For the focus drive of a bench microscope we need the toothed strip that turns the knob's rotation into travel. Datum: the pinion's axis.

- The stainless steel pinion has module 0.5, 20 teeth, a 20° pressure angle and a face 8 mm wide.
- The strip sits on the flat back of a brass slide. That face runs parallel to the motion, 9 mm from the datum. At mid-travel it extends 37 mm above and 69 mm below the pinion.
- The slide moves 15 mm each way from there.
- The strip runs in a channel 9 mm wide, whose floor is 5.5 mm from the slide's face.

The microscope's weight puts about 20 N along the teeth. Focus should feel smooth, with little lost motion. It works in a dry room and gets no regular oiling. 200 a year.

With 20 teeth of module 0.5 the pitch radius is 5 mm. The pitch line therefore lies 4 mm from the slide's face, and the strip is 4.5 mm thick to its tooth tips. That leaves 1 mm to the channel's floor.

I use brass. It runs well on a steel pinion with little grease, and it can be soldered to the brass slide, so no screw heads get in the way of the teeth. It is sawn from flat bar and the teeth are cut.

The strip is 44 mm long with 27 tooth spaces. At either end of travel the pinion's centre is still 7 mm from the strip's end, so it stays in full mesh. The width of 7 mm leaves 1 mm to each side of the channel.

The spaces are cut 0.04 mm oversize at the pitch line for free running. One tooth carrying 20 N sees about 20 / (7 × 0.5 × 0.48) = 12 MPa.

The model, in FreeCAD:

```python
"""Rack, at mid-travel. The pinion's axis runs along y at x = -75, z = -21; the slide's face is x = -66, and z points up along the travel."""

import math

import FreeCAD as App
import Part
from FreeCAD import Vector


def tan(angle):
    return math.tan(math.radians(angle))


DOVETAIL_X = (-66, -58)
PINION = (-75, -21)
MODULE = 0.5
PINION_TEETH = 20
RACK_W = 7

pitch, line, count = math.pi * MODULE, PINION[0] + MODULE * PINION_TEETH / 2, 13


def flank(rise):
    return pitch / 4 + 0.02 - rise * tan(20)


teeth = [
    (line + rise, PINION[1] + k * pitch + side * flank(rise))
    for k in range(-count, count + 1)
    for side, rise in ((-1, -MODULE), (-1, 1.25 * MODULE), (1, 1.25 * MODULE), (1, -MODULE))
]
low, high = teeth[0][1] - 1, teeth[-1][1] + 1

points = [(DOVETAIL_X[0], low), (line - MODULE, low), *teeth, (line - MODULE, high), (DOVETAIL_X[0], high)]
profile = Part.makePolygon([Vector(x, -RACK_W / 2, z) for x, z in points + points[:1]])

result = Part.Face(profile).extrude(Vector(0, RACK_W, 0))
Part.show(result)
```
